Four steel hooks under a robot's cabin close beneath the edge of the carrying deck when the cabin is lifted, and keep it from tipping. Steel on aluminium would rattle, so something must fill the gap.

- Hook toe: a flat zinc-plated face 32 mm wide and 19 long.
- Deck plate: aluminium. Its edge laps the toe's outer 12.5 mm; it is flat over the first 8.7 mm from the toe's tip and then curves up into a flange.
- Gap between the two when closed: 2.7 mm. There must be no play left.
- Load: a 60 N shove at the cabin's top, 0.7 m up, pulls about 65 N on each of two hooks.
- The hook closes straight upward, many times a day, for years indoors.
- Lift: 785 N steadily and about 1,090 N for a moment, to raise the cabin and close all four hooks. The cabin with its load weighs less than 400 N.
- 8,000 a year.

The filler has to be slightly thicker than the gap and spring back every time. I take 3 mm EPDM rubber of 40 Shore A, which is squeezed by 0.3 mm in a 2.7 mm gap. That tenth of its thickness takes up the play, but it asks real force of the lift. Gripped between two faces, so flat a pad has a stiffness of about 4.7 MPa, so a tenth takes 0.47 MPa on some 250 mm²: about 120 N a hook, and 480 N for four. Common sheet varies by some 0.3 mm, though: a thin pad would leave play, and thick ones would stall the lift under a laden cabin. So the order must hold the thickness to 3 ± 0.1 mm, adhesive included, which takes ground sheet. The thickest pad is then squeezed by 0.4 mm and takes about 150 N, and four take 600 N. With the laden cabin that is about 1,000 N, within the lift's 1,090 N. The common 60 Shore A would ask more than twice as much of each hook and stall the lift, so the order must name the hardness.

The pad is 30 x 12 mm. It leaves 1 mm of toe showing at either side, and its 12 mm match the part of the toe that the deck plate covers; more would touch nothing. The plate's flat bears on about 250 mm² of it, so the thickest pad's 150 N and the shove's 65 N together give at most 0.86 MPa. That presses the pad by less than a fifth of its thickness, which soft rubber bears.

The hook closes straight up, so the pad isn't dragged sideways and adhesive is enough to hold it. It is cut from self-adhesive sheet on a steel-rule die, with 5 mm corner radii so that no sharp corner starts to peel.

CAD program (CadQuery, mm):

```python
"""Hook pad."""

import cadquery as cq

PAD_R = 5
HOOK_PAD = (30, 12, 3)

size = HOOK_PAD
radius = PAD_R

result = cq.Workplane("XY").box(*size, centered=(True, True, False)).edges("|Z").fillet(radius)
```
